Top half of a sealed buoy hull, 24 a year, for sun and seawater. Antennas hang under its roof. Datum: centre of the flange's underside.

- Flange: 884 square, 36 M6 bolts evenly round an 824 square. Eight 14 mm cord knots at (±422, ±342) and (±342, ±422) must pass through.
- Each wall leans in 15° and carries a hinged arm, its axis 345 out, 230 up and 24 off the wall. Two brackets, 565 over their outer faces, sit on 8 mm spacers ±264 from the wall's middle, 197 and 251 up. Each carries up to 520 N; the arm's stop presses with 330 N.
- 16 mm sockets, seen from outside: every wall, 105 left, 159 up; front also 160, 115 and 70 left, 76 up.
- 12 mm fittings: rear, 60 right, 110 up; right wall, 120 right, 130 up.

The roof has to pass radio and stand sunlight, and 24 a year won't pay for an injection mould. So I vacuum-form it from 8 mm ASA sheet. The draw stretches the sheet to about 1.7 times its area, which leaves 4.7 mm on average for the 4.5 mm wall. It won't thin evenly, though: what touches the mould first stays thick, and walls and corners can end up under 4.5 mm. So I blow the hot sheet into a bubble before the mould rises into it, which evens it out, and measure the first shell at the brackets and corners. If it is still too thin there, the sheet must be thicker. The 15° lean that the arms need is also ample draft.

The deck is 616 square and 270 above the flange. With 22 mm corners, its walls are flat over about 572 mm at the top, just enough for brackets 565 across. Further down there is more room. The deck's edge is rounded to 14 mm and the foot to 12 mm, so the sheet draws round them without a sharp crease.

All holes are drilled after forming: 6.6 for the bolts, 8.2 for the spacers, 16.5 for the sockets and 12.5 for the small fittings. The knots get 17 mm holes, so the shell lifts off over them with the cords still tied.

CAD program (CadQuery, mm):

```python
"""Upper shell."""

import math
import cadquery as cq

FLANGE = 884
BOLT_SQUARE = 824
BOLTS_A_SIDE = 9
BOLT_PITCH = BOLT_SQUARE / BOLTS_A_SIDE
M6_HOLE = 6.6
DECK = 616
DECK_RISE = 270  # above the flange
LEAN = 15  # of the upper walls
WALL = 4.5
HULL_CORNER = 22
DECK_EDGE = 14
FOOT_BLEND = 12
DECK_Z = WALL + DECK_RISE
FRONT, RIGHT, REAR = range(3)
PIVOT_DOWN = 52
SPACER_HOLE = 8.2
BRACKET_T = 3
BRACKET_SCREW_IN = 18  # from the lug's outer face
BRACKET_SCREW_PITCH = 56
COLLAR_T = 1.5
BUSH_FLANGE_T = 2
END_PLAY = 0.8
WING_WIDTH = 550
LUG_X = WING_WIDTH / 2 + BUSH_FLANGE_T + END_PLAY + COLLAR_T  # the lug's inner face
KNOT_HOLE = 17  # gasket and upper shell lift off over the knots, which bear on the lower flange alone
CORD_HOLE_AT = (422, 342)
PANEL_SOCKET_AT = (-105, 120)  # M12 T power sockets, of the same sizes as the array's
SOCKET_D, SOCKET_DOWN, SOCKET_PLACES = 16, 205, (-160, -115, -70)  # M12 A sockets, M16 x 1.5 in the wall
STUD_D = 12  # switch, vent and antennas
SWITCH_AT = (60, 170)
VENT_AT = (120, 150)
FITTING_PLAY = 0.5
BOTH = (-1, 1)
FOUR = range(4)


def quarters(x, y):
    """A point and its places on the other three sides."""
    return [(x, y), (-y, x), (-x, -y), (y, -x)]


def wall_holes(side, places, d):
    """Cutters through an upper wall, at places given as (along, down) from the deck's edge."""
    lean = math.radians(LEAN)
    wall = cq.Plane(origin=(0, -DECK / 2, DECK_Z), xDir=(1, 0, 0), normal=(0, -math.cos(lean), math.sin(lean)))
    return (
        cq.Workplane(wall)
        .pushPoints([(along, -down) for along, down in places])
        .circle(d / 2)
        .extrude(1.5 * WALL, both=True)
        .rotate((0, 0, 0), (0, 0, 1), 90 * side)
    )


FLANGE_BOLTS = [at for n in range(BOLTS_A_SIDE) for at in quarters(n * BOLT_PITCH - BOLT_SQUARE / 2, -BOLT_SQUARE / 2)]
CORD_HOLES = [at for a, b in (CORD_HOLE_AT, CORD_HOLE_AT[::-1]) for at in quarters(-a, -b)]
BRACKET_SCREW_X = LUG_X + BRACKET_T - BRACKET_SCREW_IN
BRACKET_SCREWS = [(sx * BRACKET_SCREW_X, PIVOT_DOWN + sy * BRACKET_SCREW_PITCH / 2) for sx in BOTH for sy in BOTH]
ARRAY_SOCKETS = [(along, SOCKET_DOWN) for along in SOCKET_PLACES]
UPPER_OUTLINE = ((DECK / 2 + DECK_RISE * math.tan(math.radians(LEAN)), WALL, FOOT_BLEND), (DECK / 2, WALL + DECK_RISE, DECK_EDGE))


def inset_outline(outline, inset):
    """An outline that begins and ends level, moved into the hull."""
    slopes = [0, *(math.atan2(b[1] - a[1], a[0] - b[0]) for a, b in zip(outline, outline[1:])), 0]
    levels = []
    for (half, z, blend), before, after in zip(outline, slopes, slopes[1:]):
        mean, mitre = (before + after) / 2, inset / math.cos((after - before) / 2)
        levels.append((half - mitre * math.sin(mean), z - mitre * math.cos(mean), blend + (inset if after > before else -inset)))
    return levels


def hull_body(outline, inset, plate, below):
    """A shell's solid form on a square plate that reaches down to -below; with the wall as inset, the room inside it."""
    levels = inset_outline(outline, inset)
    (foot, z, _), (_, top, _) = levels
    body = (
        cq.Workplane("XY", origin=(0, 0, z))
        .rect(2 * foot, 2 * foot)
        .extrude(top - z, taper=LEAN)
        .edges("not #Z")
        .fillet(HULL_CORNER - inset)
    )
    body = body.union(cq.Workplane("XY", origin=(0, 0, -below)).rect(plate, plate).extrude(below + z))
    for half, z, blend in levels:
        body = (
            body.edges()
            .filter(lambda e: abs(e.Center().z - z) < 0.01 and max(abs(e.Center().x), abs(e.Center().y)) < half + 0.01)
            .fillet(blend)
        )
    return body


part = hull_body(UPPER_OUTLINE, 0, FLANGE, 0).cut(hull_body(UPPER_OUTLINE, WALL, FLANGE + 2 * WALL, WALL))

part = part.cut(cq.Workplane("XY").pushPoints(FLANGE_BOLTS).circle(M6_HOLE / 2).extrude(WALL))
part = part.cut(cq.Workplane("XY").pushPoints(CORD_HOLES).circle(KNOT_HOLE / 2).extrude(WALL))

for side in FOUR:
    part = part.cut(wall_holes(side, BRACKET_SCREWS, SPACER_HOLE))
    part = part.cut(wall_holes(side, [PANEL_SOCKET_AT], SOCKET_D + FITTING_PLAY))
part = part.cut(wall_holes(FRONT, ARRAY_SOCKETS, SOCKET_D + FITTING_PLAY))
part = part.cut(wall_holes(REAR, [SWITCH_AT], STUD_D + FITTING_PLAY))
part = part.cut(wall_holes(RIGHT, [VENT_AT], STUD_D + FITTING_PLAY))

result = part
```
